A slider's carriage is pulled by a toothed belt that runs beside it. This piece ties the belt's two ends to the carriage plate.

Datum: the plate's underside is z = 0, y counts from the rail's centre, x from the carriage's middle. The plate is 8 thick and ends at y = 43, with M3 threads in its underside at (±9, 39.5). Tripod threads go right through it, 1/4-20 at (-17.5, 32) and 3/8-16 at (17.5, 32), and must stay open below.

The belt is 6 wide, centred on y = 48.5, with its smooth back upward at z = -4.1. Two toothed jaws press it up from below. Each is 13 long, its inner side is at y = 44.6, and its heel beyond y = 52 bears at the same height as the belt's back. Their M3 screws stand at x = -10.5 and 9.5, y = 56, and enter 5 mm.

Peak pull is 42 N along x, either way. Rollers occupy the space beyond x = ±21. Stay inside y = 68 and below the plate's top. 1,500 a year.

The belt and the plate lie at different heights and side by side, so the block is stepped. It is milled from 6061: first the jaws' side with all holes, then the step for the plate.

A tongue 7.5 thick goes under the plate and takes the two plate screws. Its inner corners are cut off by 5.5 to clear the tripod threads. A shoulder bears on the plate's edge at y = 43 and keeps the block square. The pull acts 9 mm outside the screws and turns the block with 42 x 9 = 378 N mm. Over screws 18 apart that is 21 N each, along y. The pull itself adds 42 / 2 = 21 N each along x, so a screw's place carries 30 N in all.

Outside the plate a shelf reaches y = 60, flat on its underside at z = -4.1. Belt and jaw heels press against it. It is 10.1 thick, so the jaw screws get blind threads 6 deep and the top stays closed. That top is at z = 6, 2 below the plate's.

At 35 long the block carries both jaws and stays at least 3.5 clear of the rollers on each side.

The model, in FreeCAD:

```python
"""Belt block. z = 0 bears on the carriage plate's underside."""

import math
import FreeCAD as App
import Part
from FreeCAD import Vector

M3 = (3, 0.5, 2.5, 3.4)
LEAD_IN = 0.3
AXIS_Z = 45  # axis of motor and idler, above the floor
CARRIAGE_Z = 59.5  # underside of the plate, above the floor; the model's z = 0
BELT_PITCH = 3
BELT_BACK = 1.2
CORD_OFFSET = 0.38
PULLEY_TEETH = 20
PULLEY_PITCH_R = PULLEY_TEETH * BELT_PITCH / (2 * math.pi)
PULLEY_R = PULLEY_PITCH_R - CORD_OFFSET
BELT_TOP_Z = AXIS_Z + PULLEY_R + BELT_BACK
CARRIAGE_SIZE = 86
BLOCK_LENGTH, BLOCK_OUTER_Y, BLOCK_TOP, BLOCK_R = 35, 60, 6, 1.5
TONGUE_Y, TONGUE_THICK, TONGUE_CORNER, TONGUE_SCREW_X, TONGUE_SCREW_Y = 36, 7.5, 5.5, 9, 39.5
JAW_INNER_Y = 44.5
JAW_X = 10.5
JAW_SCREW_Y = 56
JAW_SLACK = 2
JAW_TAKE_UP = 4
JAW_TAP_DEPTH = 6
BLOCK_UNDER = BELT_TOP_Z - CARRIAGE_Z


def plain_holes(part, mouths, d, depth):
    """Holes going up from their mouths."""
    return part.cut([Part.makeCylinder(d / 2, depth, mouth) for mouth in mouths])


def countersinks(part, mouths, d, depth):
    return part.cut([Part.makeCone(d / 2, d / 2 - depth, depth, mouth) for mouth in mouths])


def led_holes(part, mouths, d, depth):
    """Holes with a lead-in chamfer."""
    part = plain_holes(part, mouths, d, depth)
    return countersinks(part, mouths, d + 2 * LEAD_IN, 2 * LEAD_IN)


def pilot_depth(thread, depth):
    """How deep the tap drill goes under a blind thread."""
    return depth + 1.6 * thread[1]


def blind_threads(part, mouths, thread, depth):
    part = led_holes(part, mouths, thread[0], depth)
    return plain_holes(part, mouths, thread[2], pilot_depth(thread, depth))


def upright_edges(part):
    return [e for e in part.Edges if abs(e.Vertexes[0].Z - e.Vertexes[-1].Z) > 1e-6]


def end_edges(part):
    """The outer edges of a prism's top and bottom."""
    return [e for e in part.Edges if abs(e.Vertexes[0].Z - e.Vertexes[-1].Z) < 1e-6]


TONGUE_SCREWS = [(x, TONGUE_SCREW_Y) for x in (-TONGUE_SCREW_X, TONGUE_SCREW_X)]
JAW_SCREWS = [(x, JAW_SCREW_Y) for x in (-JAW_X, JAW_X - (JAW_TAKE_UP - JAW_SLACK) / 2)]


def belt_block_outline(z):
    x = BLOCK_LENGTH / 2
    points = [
        (-x + TONGUE_CORNER, TONGUE_Y),
        (x - TONGUE_CORNER, TONGUE_Y),
        (x, TONGUE_Y + TONGUE_CORNER),
        (x, BLOCK_OUTER_Y),
        (-x, BLOCK_OUTER_Y),
        (-x, TONGUE_Y + TONGUE_CORNER),
    ]
    return Part.Face(Part.makePolygon([Vector(px, py, z) for px, py in points + points[:1]]))


block = belt_block_outline(-TONGUE_THICK).extrude(Vector(0, 0, TONGUE_THICK + BLOCK_TOP))
block = block.makeFillet(BLOCK_R, upright_edges(block))
block = block.makeChamfer(LEAD_IN, end_edges(block))
block = block.cut(Part.makeBox(
    BLOCK_LENGTH, BLOCK_LENGTH, BLOCK_TOP,
    Vector(-BLOCK_LENGTH / 2, CARRIAGE_SIZE / 2 - BLOCK_LENGTH, 0)))
block = block.cut(Part.makeBox(
    BLOCK_LENGTH, BLOCK_LENGTH, TONGUE_THICK,
    Vector(-BLOCK_LENGTH / 2, JAW_INNER_Y, BLOCK_UNDER - TONGUE_THICK)))
block = led_holes(block, [Vector(x, y, -TONGUE_THICK) for x, y in TONGUE_SCREWS], M3[3], TONGUE_THICK)
block = blind_threads(block, [Vector(x, y, BLOCK_UNDER) for x, y in JAW_SCREWS], M3, JAW_TAP_DEPTH)

result = block.removeSplitter()
Part.show(result)
```
